A pipe crawler hangs its two drums from beams that cross under its deck. Design the beam; 120 a year are needed.

Datum: crawler's centreline, top of the deck sheet; sizes in mm.
- Deck: 1.9 thick channel, open downward, 80.2 wide inside, inside bend radius 1.9; its sides reach up to 20 below the datum here. Two 5.5 holes at x = ±31.5.
- Drum supports, 14 wide along the crawler, sit each side on a face 26 below the datum. Each has M5 clearance holes at x = 52.5 and 65 and a socket for a 3 mm dowel at 58.75.
- A skid bolts up against a face 40 below, with M4 clearance holes at x = ±20.
- Along the crawler, other parts begin 7.2 from the deck holes' line on one side and 21 on the other, where the deck's own sides drop to 41 below the datum from 10 on.
- Shock load: 370 N upward at a drum axis, x = 146.
- Wet, gritty sewage; low mass matters.

The beam must join three bolted faces and carry a bending load at each end. I mill it from 6061-T6 plate, 14 mm thick like the supports, and anodise it.

The body is 80 mm wide, to fit the channel, with its top corners bevelled 2 mm to clear the bends. Lugs 14 mm high run out to x = ±70. The worst section is at the inner M5 hole: 370 N x 93.5 mm on a net 9 x 14 mm gives 118 MPa, against about 275. A 3.3 mm radius eases the lug into the body.

A window of 48 x 16 mm saves mass where little load passes. Its 6.5 mm corners suit a stout cutter. It leaves 16 mm posts at the sides for the deck's M5 threads, and 15 mm below, so the skid's M4 threads end blind.

The lugs' M5 threads go right through, and each lug holds a pressed dowel. One face has four shallow 3.8 mm holes.

CAD program (CadQuery, mm):

```python
"""Cross beam."""

import cadquery as cq

PITCH = {4: 0.7, 5: 0.8}
TIGHT = 0.02
DECK_T = 1.9
INNER_HALF = 40  # of all that lies between the deck's flanges
PLATE_T = 14
BEAM_BOTTOM, LUG_TOP, LUG_END = -40, -26, 70
ARM_HOLES, ARM_DOWEL_X, RISER_REACH = (78, 90.5), 84.25, 25.5  # holes and dowel of the arms that hold the drums and bolt onto the supports; the lugs repeat them 25.5 further in, so the arms fit there too, with the drums' axes 241 apart

TOP = cq.Workplane("XY", origin=(0, 0, -DECK_T))
LUGS = cq.Workplane("XY", origin=(0, 0, LUG_TOP))
BOTTOM = cq.Workplane(cq.Plane(origin=(0, 0, BEAM_BOTTOM), xDir=(1, 0, 0), normal=(0, 0, -1)))
FRONT = cq.Workplane("XZ", origin=(0, -PLATE_T / 2, 0))


def mirrored(half):
    return [*half, *[(-x, z) for x, z in reversed(half)]]


def both_ends(xs):
    return [(s * x, 0) for s in (-1, 1) for x in xs]


def thread(body, plane, points, d, depth):
    """Tapped holes, and the core drill's run beyond the thread."""
    pitch = PITCH[d]
    body = body.copyWorkplane(plane).pushPoints(points).hole(d, depth)
    return body.copyWorkplane(plane).pushPoints(points).hole(round(d - pitch, 2), depth + 1.6 * pitch)


def make_beam():
    half = [
        (LUG_END, BEAM_BOTTOM),
        (LUG_END, LUG_TOP),
        (INNER_HALF, LUG_TOP),
        (INNER_HALF, -DECK_T - 2),
        (INNER_HALF - 2, -DECK_T),
    ]
    beam = (
        cq.Workplane("XZ")
        .polyline(mirrored(half))
        .close()
        .extrude(PLATE_T / 2, both=True)
        # inner corners above the lugs
        .edges(cq.selectors.BoxSelector((-INNER_HALF - 1, -1, LUG_TOP - 1), (INNER_HALF + 1, 1, LUG_TOP + 1)))
        .fillet(3.3)
    )
    window = cq.Workplane("XY").box(48, PLATE_T, 16).edges("|Y").fillet(6.5).translate((0, 0, -17))
    beam = beam.cut(window)

    # blind holes in the front, with a 0.4 lead-in chamfer
    beam = (
        beam.copyWorkplane(FRONT)
        .pushPoints([(s * x, -32) for s in (-1, 1) for x in (55, 61)])
        .cskHole(3.8, 3.8 + 2 * 0.4, 90, depth=2.5)
    )

    # screws: length less grip, and 1.5 pitches to spare
    beam = thread(beam, TOP, both_ends([31.5]), 5, 12 - DECK_T + 1.5 * PITCH[5])
    beam = thread(beam, BOTTOM, both_ends([20]), 4, 16 - 9 + 1.5 * PITCH[4])

    # riser screws, tapped through the lugs, and the dowel between them
    beam = beam.copyWorkplane(LUGS).pushPoints(both_ends([x - RISER_REACH for x in ARM_HOLES])).hole(5)
    return beam.copyWorkplane(LUGS).pushPoints(both_ends([ARM_DOWEL_X - RISER_REACH])).hole(3 - TIGHT, 4)


result = make_beam()
```
